In a driverless pallet truck the lift cylinder stands on a 12 mm steel tongue that juts out from an upright steel wall. This part stiffens the tongue, one on each side of the cylinder.

- Datum: the cylinder's axis at the tongue's top face; x runs toward the wall, y sideways.
- The wall's face is at x = 47. A box section behind it backs the wall up to 60 mm high.
- The tongue ends at x = -37.
- The cylinder is 70 mm in diameter and pushes down with up to 18.9 kN. It stands on a ball seat, so its barrel starts 8 mm over the tongue.
- A carriage moves above. At its lowest it has a plate 56 mm over the tongue, guide sleeves from y = 49.5 outward, and a heel plate at x = -40. The sleeves are 45 mm in diameter, centred at x = -6, and come right down to the tongue.
- Tongue and wall are mild steel. Dry, indoors.
- 600 a year.

The push acts 47 mm from the wall, so the tongue's root sees 18.9 kN x 47 mm = 888 N m, or 444 N m for each rib. An 8 mm plate standing 52 mm high at the wall takes this at 123 MPa even if the tongue itself helps nothing; S235 yields at 235 MPa.

Between cylinder and sleeve there are 14.5 mm. The rib stands 2 mm from the barrel and leaves 4.5 mm to the moving sleeve. Its top stays 4 mm under the lowered carriage plate and within the height that the box section backs, so the moment passes straight on.

Toward the free end the moment falls to nothing, so the top edge slopes down to 14 mm. The rib stops 3 mm short of the tongue's edge. It is a flat laser-cut blank with no holes, welded to tongue and wall. Along the tongue, the inner weld runs the whole length: a 5 mm leg passes under the barrel. The outer one runs only from x = 10 to the wall, because beside the sleeve the same leg would fill the 4.5 mm and the lowered sleeve would land on it.

CAD program (CadQuery, mm):

```python
"""Tongue rib, drawn lying flat: x toward the wall, y up, z through its thickness from the middle. The cylinder's axis is at x = 48, the tongue's top face at y = 42."""

import cadquery as cq

WALL = 8
PLATE = 12
FORK_TOP = 98
BODY_X = 95
BASE_Z = 30
FLOOR_Z = BASE_Z + PLATE

top = FORK_TOP - 4
result = (
    cq.Workplane("XY")
    .polyline([(14, FLOOR_Z), (BODY_X, FLOOR_Z), (BODY_X, top), (60, top), (14, FLOOR_Z + 14)])
    .close()
    .extrude(WALL / 2, both=True)
)
```
